A 60 g gearmotor drives the brush roller of a sweeping robot through a rigid coupling, and this part holds it on the deck. Measure from the motor's front face and the deck's top. The shaft's axis is 13.5 mm up. The face has a 10 mm pilot, 1.5 mm high, and two M2 threads 17 mm apart, level with the axis; the gearhead is 24 mm across. The coupling, 11 mm in diameter, occupies 3 to 21 mm in front of the face, and the roller's housing begins at 23.5 mm. The 5 mm deck has four 3.2 mm holes, 7.5 and 15.5 mm in front of the face and 10 mm either side of the axis. A wheel housing stands 14 mm to one side. Peak torque is 0.06 N m; allow 20 g for a drop. The motor must be adjustable into line with the roller. Yearly need: 100.

A rigid coupling forgives no error in line, so adjustment decides the holes. All of them are 0.6 mm oversize: 3.6 mm in the foot, 2.6 and 10.6 mm in the face. The motor is set to the roller, and then the bolts are tightened. The holes don't correct a tilt up or down, which the bend sets: 1° of error there puts the shaft 0.3 mm out over the coupling's 18 mm. So the foot stands on steel shim washers, 3 × 6 mm, stacked 0.3 mm high at each of its four bolts, and the shaft's axis is 13.2 mm above the foot's underside to suit. Before the bolts are tightened, the front pair's stacks are made higher or lower until the shaft lies in line, by about 0.14 mm for each degree. This moves the shaft up or down by less than 0.2 mm for each degree, and the holes in the face, which give 0.3 mm each way, take that up. Shims under the rear pair alone would rock the foot on its front edge and lift the shaft 0.35 mm for each degree, too much for those holes. Steps of 0.05 mm in the stacks leave the shaft at most 0.06 mm out over the coupling, about the play of a small gearhead's shaft.

The shape is an L of 2 mm aluminium, 27 mm wide, with one bend of 2 mm inside radius. Its foot runs 20 mm forward under the coupling, which clears the bolt heads by about 6 mm. The upright stops 1 mm short of the coupling. Above the axis it narrows to 13.5 mm at the top.

In a 20 g drop the motor pulls with 12 N about 24 mm behind its face, so 31.5 mm from the nearer bolts: 378 N mm. Beside their holes 19.8 × 2 mm of the foot is left, which gives 29 MPa. The upright is weaker: across its three holes 11.2 × 2 mm is left, and 12 N at 24 mm, or 288 N mm, gives 39 MPa. Both are far below what 5052-H32 takes, and this alloy bends without cracking.

It is laser cut and bent, then drilled, so that the holes lie true to the bend.

The part in build123d (millimetres):

```python
"""Motor bracket."""

from build123d import *

SIDES = (1, -1)
MOTOR_PILOT = 10
MOTOR_PITCH = 17
BRACKET_SHIM = 0.3  # washers between deck and foot at each bolt; the front pair's set the shaft's tilt
ROLLER_H = 13.5 - BRACKET_SHIM  # above the foot's underside
BRACKET_T = 2
BRACKET_R = 2
BRACKET_W = 27
BRACKET_FOOT = 20
BRACKET_NOSE = 9.5
BRACKET_PLAY = 0.6  # in its holes, so that the motor is set in line with the roller
BRACKET_HOLES = [(x, y) for x in (-10, 10) for y in (-15.5, -7.5)]  # clear of the bend
UP = (Align.CENTER, Align.CENTER, Align.MIN)
CUT = Mode.SUBTRACT


def rod(d, z0, z1, at=((0, 0),), mode=Mode.ADD):
    with Locations(*[(x, y, z0) for x, y in at]):
        Cylinder(d / 2, z1 - z0, align=UP, mode=mode)


def bore(d, z0, z1, at=((0, 0),)):
    rod(d, z0, z1, at, CUT)


def across(sketch, y0, y1, mode=Mode.ADD):
    """Extrudes a side view, drawn in x and z, along y."""
    extrude(Plane.XZ.offset(-y0) * sketch, y1 - y0, dir=(0, 1, 0), mode=mode)


def polygon(points):
    with BuildSketch() as s:
        with BuildLine():
            Polyline(*points, close=True)
        make_face()
    return s.sketch


t, r, half, knee = BRACKET_T, BRACKET_R, BRACKET_W / 2, BRACKET_T + BRACKET_R
with BuildPart() as p:
    with BuildSketch(Plane.YZ) as side:
        Polygon((-BRACKET_FOOT, 0), (0, 0), (0, ROLLER_H), (-t, ROLLER_H), (-t, t), (-BRACKET_FOOT, t), align=None)
        fillet(side.vertices().sort_by_distance((0, 0, 0))[0], knee)
        fillet(side.vertices().sort_by_distance((-t, t, 0))[0], r)
    extrude(amount=half, both=True)
    across(polygon([(-half, ROLLER_H), (half, ROLLER_H), (half / 2, ROLLER_H + BRACKET_NOSE), (-half / 2, ROLLER_H + BRACKET_NOSE)]), -t, 0)
    bore(3 + BRACKET_PLAY, 0, t, BRACKET_HOLES)
    with Locations(Plane.XZ):
        bore(MOTOR_PILOT + BRACKET_PLAY, 0, t, [(0, ROLLER_H)])
        bore(2 + BRACKET_PLAY, 0, t, [(s * MOTOR_PITCH / 2, ROLLER_H) for s in SIDES])

result = p.part
```
